A pool cleaner's tub must hold suction while its pump runs, and let its water out by itself when someone lifts it from the pool. Please design the valve for one drain.

The drain is three slots through the tub's 3 mm floor, each 9 mm wide and 20 mm long, side by side at 13 mm pitch. Take the centre of the middle slot as datum. Two 4 mm holes for holding the valve lie 14 mm to either side of it, on a line 19 mm behind it. The valve sits under the floor, with 22 mm to the pool's bottom. Suction pulls it upward; the weight of water pushes it down.

It works in chlorinated or salt water and dries in the sun. It should go on without tools or loose parts. There are two drains a machine, so 40,000 a year.

The valve has to close under light suction and open under a little water, so a soft sheet that bends does the whole job without a hinge or spring. I choose EPDM, which stands pool water and sun, and press it in a closed mould.

The sheet is 44 × 40 mm and 1.5 mm thick. It laps the outer slots by 4.5 mm at the sides and all three by 5 mm at the free edge, so suction draws it flat against the floor. The holes lie behind the slots, so the rest of the sheet is free to hang down.

Two studs are moulded on. Their 3.9 mm shanks fill the 4 mm holes and are 3 mm long, like the floor's thickness. Above that a barb 5 mm across tapers to 2.4 mm: it squeezes through from below and then holds. The barbs are undercut, but rubber strips out of the mould over them, so the tool needs no slides.

The part in build123d (millimetres):

```python
"""Drain flap. The origin lies on the floor's underside, 2 mm behind the middle slot's centre; +y points to the free edge, +z up."""

from functools import cache
from build123d import *

WALL = 3
DRAIN_STUDS = [(-14, -17), (14, -17)]


def turned(*points):
    """A sketch for revolve: the outline as (radius, z)."""
    return Face(Wire.make_polygon([(r, 0, z) for r, z in points]))


def flap(size, at, studs, grip):
    """A rubber flap with barbed studs that are pushed through a wall."""
    with BuildPart() as rubber:
        with BuildSketch():
            with Locations(at):
                RectangleRounded(*size, 4)
        extrude(amount=-1.5)
        stud = Solid.revolve(turned((0, 0), (1.95, 0), (1.95, grip), (2.5, grip), (2.5, grip + 0.6), (1.2, grip + 3.5), (0, grip + 3.5)), 360, Axis.Z)
        add([Pos(*place) * stud for place in studs])
    return rubber.part


@cache
def make_drain_flap():
    return flap((44, 40), (0, -3), DRAIN_STUDS, WALL)


result = make_drain_flap()
```
